A toy robot's head needs a goggle visor that shows the light of two lamps behind it and hides what else is inside.

Datum: the head's centre; x sideways, y up, z forward.

- The face is an ellipsoid with half axes of 56.5 mm along x and 42 mm round it.
- The visor lies in a recess 0.5 mm deep, about 85 wide and 39 high, from y = -17.5 to 21.
- Round windows of 18 mm let the light through at x = ±24, y = 2.
- Four 2.6 mm holes run along z at x = ±24, y = 16.5 and -12.5. Behind each is a flat pad of 5.2 mm, 4.5 mm behind the face.
- It goes on from the front, before the head is closed.
- It carries no working load, but must survive knocks and prying fingers.
- Indoor use; 200,000 a year.

The visor must pass light and still hide the inside, so it is injection moulded in tinted, translucent ABS. It follows the head's curve and is 1.48 mm thick: 0.48 lies in the recess and 1.0 stands proud, so its back edge is sunk and gives a fingernail little to lift.

Round each eye a ring from 18 to 25.5 mm across stands another 0.5 mm out and frames the window. Inside it, dimples 0.35 mm deep at a pitch of 3.2 mm break up the lamp's light and leave 1.1 mm of wall.

Four 2.4 mm pegs fit the holes with 0.2 mm of play. They all point along z, as the holes do, so the curved piece goes on in one straight push and leaves its mould the same way. They are moulded long, and their ends are formed by heat into heads 4.2 mm across and 1 mm thick on the pads. That needs no screws, and no fastener comes through to the front. Faint marks may show there all the same: the pegs are 1.6 times as thick as the wall they stand on, so it can sink over them, and the lens is translucent. A fine texture on the visor's front makes them less plain.

The part in CadQuery (millimetres):

```python
"""Visor. The origin is the head's centre; the parting is the plane z = 0, where the head's two shells meet."""

import math
import cadquery as cq

RIB_DRAFT = 0.6
LENS_PROUD, LENS_SUNK = 1.0, 0.5  # how far the visor stands out, and its recess lies back, from the head's face
STUD_D, STUD_HEAD_D, STUD_HEAD_H, STUD_GRIP = 2.4, 4.2, 1, 4.5  # heat-staked pegs
HEAD_LONG, HEAD_R = 56.5, 42  # half axes of its ellipsoid
EAR_X = 44  # where the shell ends
VISOR = ((0, 13.3), (8.5, 15.3), (16.5, 19.3), (25, 21), (33.5, 18.9), (40, 12), (42.4, 2), (40.4, -7.7), (33.8, -15), (24, -17.4), (15.5, -15.2), (8, -11.8), (0, -10.3))
EYE_X, EYE_UP, EYE_D, IRIS_D = 24, 2, 25.5, 18
VISOR_STUDS = tuple((s * EYE_X, EYE_UP + t * 14.5) for s in (1, -1) for t in (1, -1))


def both_sides(half):
    """A whole outline from its right half, which starts and ends on the centre line."""
    return (*half, *((-p[0], *p[1:]) for p in half[-2:0:-1]))


def depth_of(at, inset=0):
    """How far from the parting the head's ellipsoid lies."""
    long, r = HEAD_LONG - inset, HEAD_R - inset
    return math.sqrt(r**2 * (1 - (at[0] / long) ** 2) - at[1] ** 2)


def stud_seat(at):
    """Where the head of a staked peg lies, from the parting."""
    return round(depth_of(at) - STUD_GRIP, 1)


def honeycomb(pitch, reach):
    rows = round(reach / pitch / math.sin(math.pi / 3))
    return [((i + j % 2 / 2) * pitch, j * pitch * math.sin(math.pi / 3)) for j in range(-rows, rows + 1) for i in range(-rows - 1, rows + 1)]


def dimple(at, inset, radius=2.2, deep=0.35):
    """One ball of the moulded pattern of a lens."""
    long, r = HEAD_LONG - inset, HEAD_R - inset
    point = cq.Vector(*at, depth_of(at, inset))
    normal = cq.Vector(point.x / long**2, point.y / r**2, point.z / r**2).normalized()
    return cq.Workplane("ZX", origin=(point + normal * (radius - deep)).toTuple()).sphere(radius)


def head_skin(inset=0):
    """Half the head's ellipsoid between the ears."""
    long, r = HEAD_LONG - inset, HEAD_R - inset
    start = math.acos(EAR_X / long)
    return (
        cq.Workplane("XY")
        .moveTo(EAR_X, r * math.sin(start))
        .ellipseArc(long, r, math.degrees(start), 180 - math.degrees(start))
        .lineTo(-EAR_X, 0)
        .lineTo(EAR_X, 0)
        .close()
        .revolve(180, (0, 0, 0), (1, 0, 0))
    )


panel = (
    cq.Workplane("XY", origin=(0, 0, 10))
    .spline(both_sides(VISOR), periodic=True, makeWire=True)
    .extrude(40)
    .intersect(head_skin(-LENS_PROUD))
)
eye_rings = (
    cq.Workplane("XY", origin=(0, 0, 10))
    .pushPoints([(s * EYE_X, EYE_UP) for s in (1, -1)])
    .circle(EYE_D / 2)
    .circle(IRIS_D / 2)
    .extrude(40)
    .intersect(head_skin(-LENS_PROUD - 0.5))
)
visor = panel.union(eye_rings).cut(head_skin(LENS_SUNK - 0.02))

for s in (1, -1):
    for x, y in honeycomb(3.2, 7):
        if math.hypot(x, y) < 6.5:
            visor = visor.cut(dimple((s * EYE_X + x, EYE_UP + y), -LENS_PROUD))

# Pegs behind the lens, with their staked heads
for at in VISOR_STUDS:
    seat = stud_seat(at)
    length = STUD_GRIP + 0.1
    tip_r = STUD_D / 2 - length * math.tan(math.radians(RIB_DRAFT))
    pin = cq.Solid.makeCone(tip_r, STUD_D / 2, length, cq.Vector(*at, seat), cq.Vector(0, 0, 1))
    head = cq.Workplane("XY", origin=(*at, seat)).circle(STUD_HEAD_D / 2).extrude(-STUD_HEAD_H)
    visor = visor.union(head.union(cq.Workplane(obj=pin)))

result = visor
```
